One module of a static bar's air rail, 240 mm long. It feeds air at up to 0.5 MPa to six outlets. x runs from the left end, heights from the underside.
- Emitter cartridges at x 24, 84, 144 and 204: cup 25 mm with its top 0.9 mm below the underside, collar 11.9 mm with a 9.5 × 1.5 ring in a 9.7 mm groove, stalk 7.6 mm, two lugs 11.6 mm across, 3.5 wide, 2.2 high.
- Cartridges enter with lugs along the bar, go 0.7 mm past their seat, turn a quarter and settle with lug undersides at 6.6. They must not turn back unless pushed; 1 N m by hand.
- M6 air jets with 6 × 1.5 face rings at x 54 and 174, studs up to height 12.
- Both ends: spigot 8.3 mm, 7.5 long, ring 6 × 1.5 in a 6.1 groove, at height 10.
- A lid closes it at height 16.5.
- The body above is 34 mm wide and starts at height 12; its ledges leave 22.6 mm.
- A 1 mm wire lies flush underneath at ±8.7 mm. At the rail's left end, between x 4.5 and 1.5, it steps up 3 mm through the floor and runs on into the left cap.
- 10,000 a year.

Sockets, seals and duct in one piece call for moulding, here in PC-ABS V0. The trough is open at the top so that a core can form it. Slides form the end bores, and the M6 seats are tapped afterwards.

Pressure on the lid decides the duct. It is 7 mm wide and widens to 14 mm only round the sockets, which gives about 890 N at 0.5 MPa. The full 30 mm inside width would give 3.3 kN. The duct's walls are 2.5 mm, backed by 1.2 mm ribs.

Each socket has a 12.2 mm bore, which squeezes the ring by 17%. Above it a 2 mm floor has a keyhole for the lugs. Posts 3.2 mm high stop the turn, and catches 1.5 mm high hold the lugs. Turned back unpushed at 1 N m, each lug presses with 110 N on 3 mm² of catch, which is 37 MPa, and PC-ABS yields near 55.

The brief's push of 0.7 mm can't give that. It clears catches of 0.5 mm, which would carry 110 MPa and crush; even at the full 0.7 mm they would carry 79 MPa. So this part is drawn for a push of 1.7 mm, which clears the catches by 0.2 mm. The floor lies 1 mm higher to make room for the collar, and the lugs settle at 7.6 instead of 6.6. A cartridge with the brief's heights can't turn in this socket, so the two must change together.

The changes around it are asked of their designers. On the cartridge, the lugs and the shoulder above them go up 1 mm. The cup's top and the stalk's end, with the shank's waist, go down 1 mm, and the stalk's thin nose grows 1 mm longer. The lid's seat for the shank's ring reaches 1 mm lower, so that the ring stays in it over the longer stroke. The spring contact above the cartridge needs 1.7 mm of travel. Pushed, it reaches height 21.5, so the body's deck goes up from 21 to 22, and the control board above it loses 1 mm at its lower edge.

The end bores are 8.5 mm across, with a lead-in.

The part in FreeCAD (millimetres):

```python
"""Manifold. A rail module with an open air duct, four bayonet sockets, two jet seats and a sealed bore at each end.

The underside lies at z = 10, so z is 10 more than the height from the underside.
"""

import math

import FreeCAD as App
import Part
from FreeCAD import Vector

WALL, DRAFT, PLAY = 2, 0.6, 0.2
SEAM = 0.5  # gap round the rail, for the scatter of saw, extruder and weld
WIDTH = 34
SIDE = WIDTH / 2
RAIL_Z, SEAM_Z, TOP_Z = 10, 22, 68
RAIL_BEVEL, CORNER_R = 6, 4
PITCH, FIRST, RIM_Z = 60, 24, SEAM_Z - SEAM
MANIFOLD_L = 4 * PITCH
SOCKETS = [FIRST + PITCH * i for i in range(4)]
JET_SEATS = [x + PITCH / 2 for x in SOCKETS[::2]]
AIR_Z, DUCT_W, CHAMBER_D, DUCT_WALL, DUCT_Z, LID_Z = 20, 7, 14, 2.5, 12.5, 26.5
BRACES, BRACE_T = [x + step for x in SOCKETS for step in (18, 30, 42)][:-2], 1.2  # ribs that back the duct's walls
END_BORE = 8.5
END_DEEP = 8
AIR_BORE = 4
WIRE_D, WIRE_Y, SEAT_W = 1, 8.7, 1.1  # the ground electrode lies bare in two grooves of the rail's underside
WIRE_Z = RAIL_Z + WIRE_D / 2
JOG_AT, JOG_H, JOG_R = 1.5, 3, 2  # it steps up into the left cap
CUP_D = 25
PAD_Z = 9.8
SOCKET_D = 12.2
STALK_D = 7.6
LUG_R = 5.8
LUG_W = 3.5
NECK_Z = 10.9
LUG_Z = 17.6
POST_H, CATCH_H = 3.2, 1.5  # a push of 1.7 lifts the lugs over their catches, but not over their posts
JET_THREAD = 6
JET_PITCH = 1
JET_STUD = 12
JET_RUN_OUT = 1.5
JET_SEAL = (9.8, 1.2)

UP = Vector(0, 0, 1)


def outline(x, y, z, length, width, corner=0):
    """A level rectangle about a point, with round corners if asked for."""
    dx, dy = length / 2 - corner, width / 2 - corner
    points = [Vector(x + i * dx, y + j * dy, z) for i, j in ((1, 1), (-1, 1), (-1, -1), (1, -1))]
    if not corner:
        return Part.makePolygon(points + points[:1])
    arcs = [Part.makeCircle(corner, p, UP, 90 * i, 90 * i + 90) for i, p in enumerate(points)]
    sides = [Part.makeLine(a.Vertexes[-1].Point, b.Vertexes[0].Point) for a, b in zip(arcs, arcs[1:] + arcs[:1])]
    return Part.Wire([edge for pair in zip(arcs, sides) for edge in pair])


def drafted(x, y, length, width, root, tip, corner=0):
    """A block that narrows from root to tip by the mould's draft."""
    inset = abs(tip - root) * math.tan(math.radians(DRAFT))
    wide = outline(x, y, root, length, width, corner)
    narrow = outline(x, y, tip, length - 2 * inset, width - 2 * inset, corner - inset if corner else 0)
    return Part.makeLoft([wide, narrow], True, True)


def pins(places, d, root, tip, seam=0):
    """Drafted round bosses or cored holes, d across at the root. Their seam lines lie at the angle seam."""
    length = abs(tip - root)
    tip_r = d / 2 - length * math.tan(math.radians(DRAFT))
    way = Vector(0, 0, 1 if tip > root else -1)
    return [
        Part.makeCone(d / 2, tip_r, length, Vector(x, 0, root), way).rotated(Vector(x, 0, 0), UP, seam)
        for x in places
    ]


def rounds(places, d, low, high):
    """Parallel round pegs or seats."""
    return [Part.makeCylinder(d / 2, high - low, Vector(x, 0, low)) for x in places]


def along_rail(points):
    """Extrudes a symmetric outline, given by its right half, over the rail's length."""
    points = points + [(-y, z) for y, z in points[::-1]]
    wire = Part.makePolygon([Vector(0, y, z) for y, z in points + points[:1]])
    return Part.Face(wire).extrude(Vector(MANIFOLD_L, 0, 0))


def section(inset=0, low=RAIL_Z):
    """The rail's outline up to its rim, as a prism with drafted sides."""
    side = SIDE - inset
    shift = inset * math.tan(math.radians(22.5))
    prism = along_rail([
        (SIDE - RAIL_BEVEL - shift, RAIL_Z + inset),
        (side, RAIL_Z + RAIL_BEVEL + shift),
        (side, RIM_Z),
    ])
    corners = [e for e in prism.Edges if e.BoundBox.XLength > 1 and e.CenterOfMass.z < RIM_Z - 1]
    prism = prism.makeFillet(CORNER_R - inset, corners)
    low_side = side - 0.2 * (RIM_Z - low) / (RIM_Z - RAIL_Z)
    return prism.common(along_rail([(low_side, low), (side, RIM_Z)]))


def duct(root, tip, out=0):
    """The air duct, grown by out: a narrow channel that widens only round the sockets."""
    length = MANIFOLD_L - 2 * (END_DEEP + DUCT_WALL - out)
    channel = drafted(MANIFOLD_L / 2, 0, length, DUCT_W + 2 * out, root, tip, 0.6)
    return channel.multiFuse(pins(SOCKETS, CHAMBER_D + 2 * out, root, tip)).removeSplitter()


tapped = True

part = section().multiFuse(pins(SOCKETS, CUP_D, RAIL_Z + RAIL_BEVEL / 2, PAD_Z, 45))

# the hollow, less its ribs
hollow = section(WALL, DUCT_Z)
part = part.cut(hollow.cut([drafted(x, 0, BRACE_T, WIDTH, DUCT_Z, RIM_Z) for x in BRACES]))

walls = duct(DUCT_Z, LID_Z, DUCT_WALL + 0.15)
room = Part.makeBox(MANIFOLD_L - 2 * END_DEEP, WIDTH, TOP_Z, Vector(END_DEEP, -SIDE, 0))
part = part.fuse(walls.common(room)).removeSplitter()

# the duct, less the bosses that stand in it
bosses = pins(SOCKETS, SOCKET_D + 2 * WALL, DUCT_Z, LUG_Z, 45)
bosses += pins(JET_SEATS, 2 * JET_THREAD, DUCT_Z, RAIL_Z + JET_STUD, 45)
part = part.cut(duct(LID_Z, DUCT_Z).cut(bosses))

for x, way in ((0, 1), (MANIFOLD_L, -1)):
    end, inward = Vector(x, 0, AIR_Z), Vector(way, 0, 0)
    part = part.fuse(Part.makeCone(END_BORE / 2 + WALL - 0.1, END_BORE / 2 + WALL, END_DEEP, end, inward))
    part = part.cut(Part.makeCylinder(END_BORE / 2, END_DEEP, end, inward))
    part = part.cut(Part.makeCone(END_BORE / 2 + 0.4, END_BORE / 2, 1, end, inward))
    part = part.cut(Part.makeCylinder(AIR_BORE / 2 + 0.5, END_DEEP + DUCT_WALL + 1, end, inward))

stops = []
for side, height in ((-1, POST_H), (1, CATCH_H)):  # each lug is locked between a post and a low catch
    for x, disc in zip(SOCKETS, pins(SOCKETS, CHAMBER_D + 2, LUG_Z, LUG_Z + height)):
        for turn in (1, -1):
            dx, dy = turn * side * (LUG_W / 2 + 3.05), turn * (LUG_W / 2 + 3.15)
            stops.append(drafted(x + dx, dy, 6, 6, LUG_Z, LUG_Z + height).common(disc))
part = part.multiFuse(stops).removeSplitter()

part = part.cut(pins(SOCKETS, SOCKET_D, NECK_Z, LUG_Z - WALL))
part = part.cut([
    Part.makeCone(SOCKET_D / 2 + 0.6, SOCKET_D / 2, NECK_Z - PAD_Z, Vector(x, 0, PAD_Z)) for x in SOCKETS
])

key_h = WALL + POST_H
keyhole = Part.makeCylinder(LUG_R + 0.15, key_h).rotated(Vector(0, 0, 0), UP, 90)
keyhole = keyhole.common(
    Part.makeBox(2 * SOCKET_D, LUG_W + 0.3, key_h, Vector(-SOCKET_D, -(LUG_W + 0.3) / 2, 0))
)
keyhole = keyhole.fuse(Part.makeCylinder(STALK_D / 2 + 0.15, key_h)).removeSplitter()
part = part.cut([keyhole.translated(Vector(x, 0, LUG_Z - WALL)) for x in SOCKETS])

if tapped:
    part = part.cut(rounds(JET_SEATS, JET_THREAD, RAIL_Z, RAIL_Z + JET_STUD))
else:
    part = part.cut(pins(JET_SEATS, JET_THREAD - JET_PITCH - 0.1, RAIL_Z, RAIL_Z + JET_STUD))
part = part.cut(rounds(JET_SEATS, JET_THREAD + 2 * PLAY, RAIL_Z, RAIL_Z + JET_RUN_OUT + JET_PITCH))
part = part.cut(rounds(JET_SEATS, JET_SEAL[0], RAIL_Z, RAIL_Z + JET_SEAL[1]))

for y in (-WIRE_Y, WIRE_Y):
    left, right = y - SEAT_W / 2, y + SEAT_W / 2
    arc = Part.Arc(Vector(0, right, WIRE_Z), Vector(0, y, WIRE_Z + SEAT_W / 2), Vector(0, left, WIRE_Z)).toShape()
    sides = Part.makePolygon([
        Vector(0, left, WIRE_Z),
        Vector(0, left, WIRE_Z - 2),
        Vector(0, right, WIRE_Z - 2),
        Vector(0, right, WIRE_Z),
    ])
    part = part.cut(Part.Face(Part.Wire([arc] + sides.Edges)).extrude(Vector(MANIFOLD_L, 0, 0)))

    jog = JOG_AT + JOG_H + JOG_R
    part = part.cut(Part.makeBox(2 * jog, SEAT_W + PLAY, DUCT_Z, Vector(-jog, y - (SEAT_W + PLAY) / 2, 0)))

result = part.removeSplitter()
Part.show(result)
```
